This is the part the finger works on a jar's toggle clasp. Take its pivot axis as datum, with the jar shut.

- Pivot: two fixed eyes, 2.6 mm bore, between 3.8 and 7.1 mm either side of the middle.
- Catch: two 1.6 mm pins pointing inward from legs 10.6 mm either side of the middle. Locked, their axis is 3.3 mm toward the glass and 7.7 mm below the pivot.
- The catch pulls toward a seat 2.4 mm toward the glass and 11 mm above the pivot, with 55 N locked and 80 N at dead centre.
- Jar wall: 45 mm cylinder, its axis 27.6 mm behind the pivot. It may serve as a stop.
- About 5 N at the finger should open it; a 20 N yank may happen. A finger must get behind it.
- It may reach 20 mm in front of the pivot.
- Hand-washed, no rust; 500,000 a year.

Locked, the catch's pull passes 2.9 mm from the pivot. With the tip 34 mm away, the lever opens at 55 × 2.9 / 34 = 4.7 N plus friction, which sets its length.

It is one 1.6 mm wire of half-hard stainless 304, formed on a CNC wire former as a narrow V. Each leg ends in a crank and a pin that points inward and reaches 1 mm past the pivot eye. Between crank and leg the wire is coiled once into an eye of 3.2 mm bore, loose on the catch's pin. These eyes meet the jar wall and stop the lever, while the rounded tip stands 14.7 mm off the glass for the finger.

A 20 N yank puts 10 N on each leg, 28 mm from the eye: 10 × 28 / 0.402 = 700 MPa. The inside of the coil sees about a third more, close to the 950 MPa yield, so this needs a test.

The part in OpenSCAD (millimetres):

```openscad
/*
Lever. Places below are measured from the jar's axis and foot; the solid's
origin is on the pivot axis, +x toward the glass, +z up.
*/

$fn = 96;

WIRE_D = 1.6;
BEND_R = 2;
END_CHAMFER = 0.2;
PLAY = 0.04;  // at the loaded side of a pin
A_X = -27.6;
A_Z = 69;
B_X = -24.3;
B_Z = 61.3;
PIN_Y = 2.8;  // where the pins of lever and catch end
CRANK_Y = 8.2;
LEVER_EYE_R = 2.4;
LEVER_EYE_Y = [9.2, 7.2];
WAIST_X = -32.5;
WAIST_Y = 5;
WAIST_Z = 45.5;
WAIST_R = 30;
TIP_X = -38;
TIP_Y = 1.7;
TIP_Z = 36.5;
BEND_STEPS = $fn / 4;  // facets along each bend

function unit(v) = v / norm(v);

// How far a loaded pin lies from the middle of its eye.
function rise(eye_radius) = eye_radius - WIRE_D - PLAY;

// Direction from (x, z) to the point where a line from p touches the coil.
function tangent(p, x, z, radius, way) =
    atan2(p[2] - z, p[0] - x) + way * acos(radius / norm([p[0] - x, p[2] - z]));

// Corners of a coil round (x, z), wound from +x toward +z, between two other
// corners; the first is at y0, the last at y1.
function eye(before, after, x, z, radius, y0, y1) =
    let (
        start = tangent(before, x, z, radius, 1),
        turn = tangent(after, x, z, radius, -1) - start,
        wrap = (turn % 360 + 360) % 360,
        count = ceil(wrap / 90),
        reach = radius / cos(wrap / count / 2)
    )
    [for (k = [0 : count - 1])
        let (a = start + (k + 0.5) * wrap / count)
        [x + reach * cos(a), y0 + k * (y1 - y0) / (count - 1), z + reach * sin(a), 0]];

// A wire from one end to its middle, and on in mirror image, as a list of
// [point, direction]. Bends without a radius run into each other.
function centre_line(half, origin) =
    let (
        corners = concat(half, [for (i = [len(half) - 1 : -1 : 0])
            [half[i][0], -half[i][1], half[i][2], half[i][3]]]),
        points = [for (c = corners) [c[0], c[1], c[2]] - origin],
        last = len(points) - 1
    )
    concat(
        [[points[0], unit(points[1] - points[0])]],
        [for (k = [1 : last - 1])
            let (
                into = points[k] - points[k - 1],
                out = points[k + 1] - points[k],
                a = unit(into),
                b = unit(out),
                angle = acos(a * b),
                radius = corners[k][3],
                after_coil = corners[k - 1][3] == 0,
                back = radius > 0 ? radius * tan(angle / 2)
                                  : norm(after_coil ? into : out) / 2,
                r = back / tan(angle / 2),
                inward = unit(b - a * (a * b)),
                start = points[k] - a * back,
                first = radius == 0 && after_coil ? 1 : 0
            )
            for (j = [first : BEND_STEPS])
                let (t = angle * j / BEND_STEPS)
                [start + r * (a * sin(t) + inward * (1 - cos(t))),
                 a * cos(t) + inward * sin(t)]],
        [[points[last], unit(points[last] - points[last - 1])]]
    );

// Pivot pin, crank, eye for the catch, leg, finger tip.
function lever_path() =
    let (
        crank = [A_X, CRANK_Y, A_Z, BEND_R],
        waist = [WAIST_X, WAIST_Y, WAIST_Z, WAIST_R],
        coil = eye(crank, waist, B_X, B_Z - rise(LEVER_EYE_R), LEVER_EYE_R,
                   LEVER_EYE_Y[0], LEVER_EYE_Y[1])
    )
    centre_line(
        concat([[A_X, PIN_Y, A_Z, 0], crank], coil, [waist, [TIP_X, TIP_Y, TIP_Z, 0]]),
        [A_X, 0, A_Z]
    );

// Turns the normal u along with the wire, from direction a to b, without twist.
function carry(u, a, b) = u - (a + b) * ((u * b) / (1 + a * b));

// Round wire along a path that starts in the y direction, both ends chamfered.
module wire(path, d, chamfer) {
    last = len(path) - 1;
    head = path[0];
    tail = path[last];

    // [centre, direction, radius]
    sections = concat(
        [[head[0], head[1], d / 2 - chamfer],
         [head[0] + head[1] * chamfer, head[1], d / 2]],
        [for (i = [1 : last - 1]) [path[i][0], path[i][1], d / 2]],
        [[tail[0] - tail[1] * chamfer, tail[1], d / 2],
         [tail[0], tail[1], d / 2 - chamfer]]
    );
    count = len(sections);
    normals = [for (
        i = 0, u = [1, 0, 0];
        i < count;
        u = i + 1 < count ? carry(u, sections[i][1], sections[i + 1][1]) : u, i = i + 1
    ) u];

    skin = [for (i = [0 : count - 1])
        let (s = sections[i], u = normals[i], v = cross(s[1], u))
        for (j = [0 : $fn - 1])
            let (a = 360 * j / $fn)
            s[0] + s[2] * (u * cos(a) + v * sin(a))];

    sides = [for (i = [0 : count - 2], j = [0 : $fn - 1])
        let (p = i * $fn + j, q = i * $fn + (j + 1) % $fn)
        each [[p, p + $fn, q + $fn], [p, q + $fn, q]]];

    polyhedron(
        points = skin,
        faces = concat(
            [[for (j = [0 : $fn - 1]) j]],
            sides,
            [[for (j = [$fn - 1 : -1 : 0]) (count - 1) * $fn + j]]
        ),
        convexity = 10
    );
}

wire(lever_path(), WIRE_D, END_CHAMFER);
```
